An infrared emitter in a toy should light what lies ahead of it and nothing beside it. Design the tube that holds it and screens its sides.

- Emitter: 3.0 mm round, domed, 5.2 mm long over all, with a flange 3.8 mm across and 1.0 mm thick at its back. Two leads leave the back, where a 3.8 mm round spacer may follow.
- Two tubes of each toy are gripped over their rear 4.4 mm by a sleeve that shrinks onto them; the sleeve must not creep over the mouth.
- The third dips its front through a 5.65 mm hole in a 1 mm floor and stands 1 mm beyond it.
- At most 6.5 mm across and 8 mm long.
- A knock of 20 N along the axis, from the mouth into a 3.4 mm wide stop at the top of the rear.
- Dry indoor use.
- 600,000 a year, all alike.

Black ABS blocks the light and suits moulding at 600,000 a year. The tube is 7 mm long. The emitter goes in from the rear until its flange meets a seat 5.4 mm from the mouth, which leaves the lens tip 1.2 mm inside. Light from the tip is cut off beyond about 54° from the axis, and light from the emitter's flanks is stopped by the wall.

The front 2.6 mm is 5.25 mm across, which passes the floor's hole with 0.2 mm all round. The rear is 5.8 mm, and the step between them marks where the sleeve ends.

The knock is worst at the rear, where the stop meets about 3.5 mm² of wall: 20/3.5 is about 6 MPa. The tool parts at the rear face. A pin from each half forms the bore and the two meet just ahead of the seat, so there is no slide.

The part in FreeCAD (millimetres):

```python
"""Shroud. Narrows an emitter's beam; the mouth is at z = 0, and a T-1 package is glued in the bore."""

import FreeCAD as App
import Part
from FreeCAD import Vector

OPTIC_D = 3.0
OPTIC_FLANGE_D = 3.8
SHROUD_L, SHROUD_D, NOSE_L, NOSE_D, SHROUD_SEAT = 7.0, 5.8, 2.6, 5.25, 5.4


def turned(points):
    """A half section (radius, height), revolved about z."""
    section = Part.makePolygon([Vector(r, 0, z) for r, z in points + points[:1]])
    return Part.Face(section).revolve(Vector(0, 0, 0), Vector(0, 0, 1), 360)


seat, back = OPTIC_D / 2 + 0.03, OPTIC_FLANGE_D / 2 + 0.03
shroud = turned([(seat + 0.15, 0), (NOSE_D / 2 - 0.05, 0), (NOSE_D / 2, NOSE_L), (SHROUD_D / 2 - 0.06, NOSE_L), (SHROUD_D / 2, SHROUD_L), (back + 0.06, SHROUD_L),
                 (back, SHROUD_SEAT), (seat + 0.1, SHROUD_SEAT), (seat, SHROUD_SEAT - 0.3), (seat, SHROUD_SEAT - 2.6)])

result = shroud
Part.show(result)
```
